- Outer half of the gear case in a robot's left sprung wheel arm. It also gives the arm its outer pivot and takes the spring.
- Datum: pivot axis and joint plane. u runs toward the wheel axle, v square to it and up, w outboard, in mm.
- Gear axes at u 18.3, 36.6 and 54.9; the largest gears are 30 across. The stack reaches w 6.2, but the first gear ends at w 3.35 and must not wander.
- Steel pins, 2 across, on the first two axes end at w 7.5. The second carries up to 75 N, shared with the inner half.
- Pivot bearing: a 7.3 bore to w 13, its upper half from w 8.3 and its lower half from w 8.7.
- Spring hook at u −2.3, v 26.2, w 2.9, pulling 14 N roughly along u.
- Hanging 27° down, the arm stops on a fixed lug at w 6.2 to 8.4, whose face is then 3.6 from the hook's axis.
- Greased inside, dust and water outside.
- 300,000 a year.

The lid must hold gear centres and carry a pivot, so it is moulded in nylon with 30% glass, stiff enough at a 1.5 mm wall. It is 8 mm deep, and its inside clears the gear stack by 0.3 mm and the teeth by 0.6 mm.

Both pins sit in blind holes, so no grease escapes there and the pins can't walk out. They are 12 mm long in a room of 12.05 mm, while stock dowels of that length may be 0.5 mm over and would hold the halves 0.45 mm apart, so the gears' designer is asked to order them cut to 11.9 to 12 mm, which leaves 0.05 to 0.15 mm of end play. A 5.6 mm boss on the first axis comes down to w 3.6 and keeps that gear within 0.25 mm.

Four screws stand in the corners between neighbouring gears, where they widen the case by only 3 mm a side. Two of them pass through shallow tapered seats that centre the halves.

The pivot is a 7 mm trunnion, 4.8 mm long and cored to keep its wall even. A 2 mm horn meets the lug and carries a 3 mm pin for the spring: 14 N × 3.1 mm / 2.65 mm³ = 16 MPa at its root, which this nylon bears. Under the horn the inner half of the mould shapes the case's side from w 0 to 6. With the lean of the other sides it would be an undercut of 0.06 mm there, so this stretch leans 0.6° the other way. Its ends lean 3.5°, as the mould's halves meet on them.

CAD program (build123d, mm):

```python
"""Arm lid left, where it sits in the robot: x to the robot's right, y ahead, z up from the floor.

The pivot axis is at y 49.75, z 32 and the joint plane at x -133. w runs toward -x; u runs toward -y, rising by 4.2 degrees.
"""

import functools
import math
from build123d import *

DRAFT = 1.0
SLIGHT = 0.6
SHUT_OFF = 3.5  # the lean of faces on which the mould's halves meet
CLEAR_S = 2.4
COVE = 1.2
SMALL_COVE = 0.8
MODULE, PINION_TEETH, WHEEL_TEETH = 0.6, 13, 48
STAGE = MODULE * (PINION_TEETH + WHEEL_TEETH) / 2
AXLE = (-5, 36)
ARM_RISE = math.degrees(math.asin(4 / (3 * STAGE)))
ARM_X = (128, 141)
ARM_SPLIT = 133
ARM_WALL = 1.5
ARM_R = 17.3
ARM_NOSE = 13
TRUNNION_D = 7
HORN = (54, 58)
HORN_R = 3.6
SIDE_VIEW = Plane.YZ


def polar(r, angle, centre=(0, 0)):
    return centre[0] + r * math.cos(math.radians(angle)), centre[1] + r * math.sin(math.radians(angle))


def heading(a, b):
    return math.degrees(math.atan2(b[1] - a[1], b[0] - a[0]))


def on_arm(along, up=0):
    """A place on the wheel arm, measured from its pivot toward the axle."""
    return polar(up, 90 - ARM_RISE, polar(3 * STAGE - along, -ARM_RISE, AXLE))


PIVOT = on_arm(0)
LID_SCREWS = [on_arm(k * STAGE, v) for k in (1.5, 2.5) for v in (16.6, -16.6)]


def outline(*points):
    """A face through (x, y) corners; (x, y, r) is a corner rounded by r, (x, y, "arc") the middle of an arc."""
    path = []
    for before, p, after in zip(points[-1:] + points[:-1], points, points[1:] + points[:1]):
        here = Vector(*p[:2])
        if len(p) > 2 and p[2] and p[2] != "arc":
            u, v = ((Vector(*q[:2]) - here).normalized() for q in (before, after))
            half = math.radians(u.get_angle(v)) / 2
            back, crown = p[2] / math.tan(half), p[2] / math.sin(half) - p[2]
            path += [(here + u * back, False), (here + (u + v).normalized() * crown, True), (here + v * back, False)]
        else:
            path.append((here, len(p) > 2 and p[2] == "arc"))
    edges = []
    for k, (a, middle) in enumerate(path):
        (b, bent), (c, _) = path[(k + 1) % len(path)], path[(k + 2) % len(path)]
        if not middle and (b - a).length > 1e-6:
            edges.append(Edge.make_three_point_arc(a, b, c) if bent else Edge.make_line(a, b))
    face = Face(Wire(edges))
    return face if face.normal_at().Z > 0 else -face


def disc(d, at=(0, 0)):
    return Face(Wire.make_circle(d / 2, Plane((*at[:2], 0))))


def discs(d, places):
    return [disc(d, p) for p in places]


def hull(*circles):
    """The belt round (centre, radius) pairs that are listed anticlockwise."""
    leave = [heading(a, b) - math.degrees(math.acos((ra - rb) / math.dist(a, b))) for (a, ra), (b, rb) in zip(circles, circles[1:] + circles[:1])]
    points = []
    for (centre, r), start, end in zip(circles, leave[-1:] + leave[:-1], leave):
        points += [polar(r, start, centre), (*polar(r, start + (end - start) % 360 / 2, centre), "arc"), polar(r, end, centre)]
    return outline(*points)


def slot(a, b, width):
    return hull((a, width / 2), (b, width / 2))


def faces_of(shapes):
    return [f for s in (shapes if isinstance(shapes, list) else [shapes]) for f in (faces_of(list(s)) if isinstance(s, list) else s.faces())]


def prism(shapes, start, end, taper=DRAFT, on=Plane.XY):
    """The sketches as they are at start, extruded to end and narrowing by the draft on the way."""
    solids, way = [], math.copysign(1, end - start)
    for face in faces_of(shapes):
        solid = Solid.extrude(Pos(0, 0, start) * face, (0, 0, end - start))
        if taper:
            solid = solid.draft([f for f in solid.faces() if abs(f.normal_at().Z) < 0.5], Plane((0, 0, start), z_dir=(0, 0, way)), taper)
        solids.append(on.location * solid)
    return solids


def block(shape, start, end, taper=DRAFT, on=Plane.XY):
    return prism(shape, start, end, taper, on)[0]


def pad(shapes, start, end, taper=DRAFT, on=Plane.XY, mode=Mode.ADD):
    if taper:
        add(prism(shapes, start, end, taper, on), mode=mode)
    else:
        extrude([on.offset(start).location * f for f in faces_of(shapes)], amount=end - start, dir=on.z_dir, mode=mode)


def pocket(shapes, start, end, taper=DRAFT, on=Plane.XY):
    pad(shapes, start, end, taper, on, Mode.SUBTRACT)


def holes(d, places, start, end, on=Plane.XY, taper=0):
    pocket(discs(d, places), start, end, taper, on)


def corners_of(shape):
    """The edges at which two faces meet at more than 50 degrees, with the sign of the turn: 1 outside, -1 inside."""
    sides = {}
    for face in shape.faces():
        for edge in face.edges():
            sides.setdefault(edge, []).append(face)
    for edge, faces in sides.items():
        first, second = (face.normal_at(edge @ 0.5) for face in (faces[0], faces[-1]))
        if first.get_angle(second) > 50:
            yield edge, math.copysign(1, first.cross(second).dot(edge % 0.5))


def coved(room, mouth, r=COVE):
    """A pocket that is open toward mouth, with its other corners rounded."""
    rim = room.faces().sort_by(Axis((0, 0, 0), mouth))[-1].edges()
    return room.solid().fillet(r, [edge for edge, turn in corners_of(room) if turn > 0 and edge not in rim])


def mirrored(part):
    with BuildPart() as left:
        add(part)
        mirror(about=Plane.YZ, mode=Mode.REPLACE)
    return left.part


GEAR_PIN = 2
PIN_SEAT = GEAR_PIN + 0.05  # the pins are trapped between blind holes in the two halves of each case


def arm_outline(inset=0):
    nose, r = ARM_NOSE - inset, ARM_R - inset
    return (hull((PIVOT, nose), (on_arm(STAGE), r)) + slot(on_arm(STAGE), AXLE, 2 * r)).face()


GEAR_PINS = [on_arm(STAGE), on_arm(2 * STAGE)]
SPIGOTS, LID_SEAT = LID_SCREWS[::3], ARM_X[1] - 2.9


def horn_outline():
    return hull((PIVOT, 7), (HORN, HORN_R))


@functools.cache
def make_arm_lid_right():
    """The outboard half, with the trunnion and the horn for the spring."""
    x1, floor = ARM_X[1], ARM_X[1] - ARM_WALL
    with BuildPart() as lid:
        pad([arm_outline(), *discs(7, LID_SCREWS)], ARM_SPLIT, x1, SLIGHT, SIDE_VIEW)
        pad(horn_outline(), x1 - 2, x1, 0, SIDE_VIEW)
        # under the horn the mould's inner half shapes the case's side, which so leans the other way
        add(block(arm_outline(), ARM_SPLIT, x1 - 2, -SLIGHT, SIDE_VIEW) & block(horn_outline(), x1 - 2, ARM_SPLIT, -SHUT_OFF, SIDE_VIEW))
        room = (arm_outline(1.7) - discs(6.7, LID_SCREWS)).face()
        room = room.fillet_2d(COVE, [v for v in room.vertices() if min(math.dist((v.X, v.Y), p) for p in LID_SCREWS) < 3.4])
        add(coved(block(room, ARM_SPLIT, floor, SLIGHT, SIDE_VIEW), (-1, 0, 0), SMALL_COVE), mode=Mode.SUBTRACT)
        pad(disc(3, HORN), x1 - 2, ARM_SPLIT, SLIGHT, SIDE_VIEW)
        pad(disc(5.6, GEAR_PINS[0]), floor, floor - 2.9, 0, SIDE_VIEW)
        pad(disc(TRUNNION_D, PIVOT), x1, x1 + 4.8, SLIGHT, SIDE_VIEW)
        pocket(disc(3.4, PIVOT), floor, x1 + 3, DRAFT, SIDE_VIEW)
        holes(PIN_SEAT, GEAR_PINS, ARM_SPLIT, x1 - 0.45, SIDE_VIEW)
        for pin, mouth in zip(GEAR_PINS, (floor - 2.9, floor)):
            holes(PIN_SEAT + 0.6, [pin], mouth, mouth + 0.3, SIDE_VIEW, 46)
        holes(CLEAR_S, LID_SCREWS, ARM_SPLIT, x1, SIDE_VIEW)
        holes(4.5, LID_SCREWS, LID_SEAT, x1, SIDE_VIEW)
        holes(4.1, SPIGOTS, ARM_SPLIT, ARM_SPLIT + 1.15, SIDE_VIEW, 8)
    return lid.part


@functools.cache
def make_arm_lid_left():
    return mirrored(make_arm_lid_right())


result = make_arm_lid_left()
```
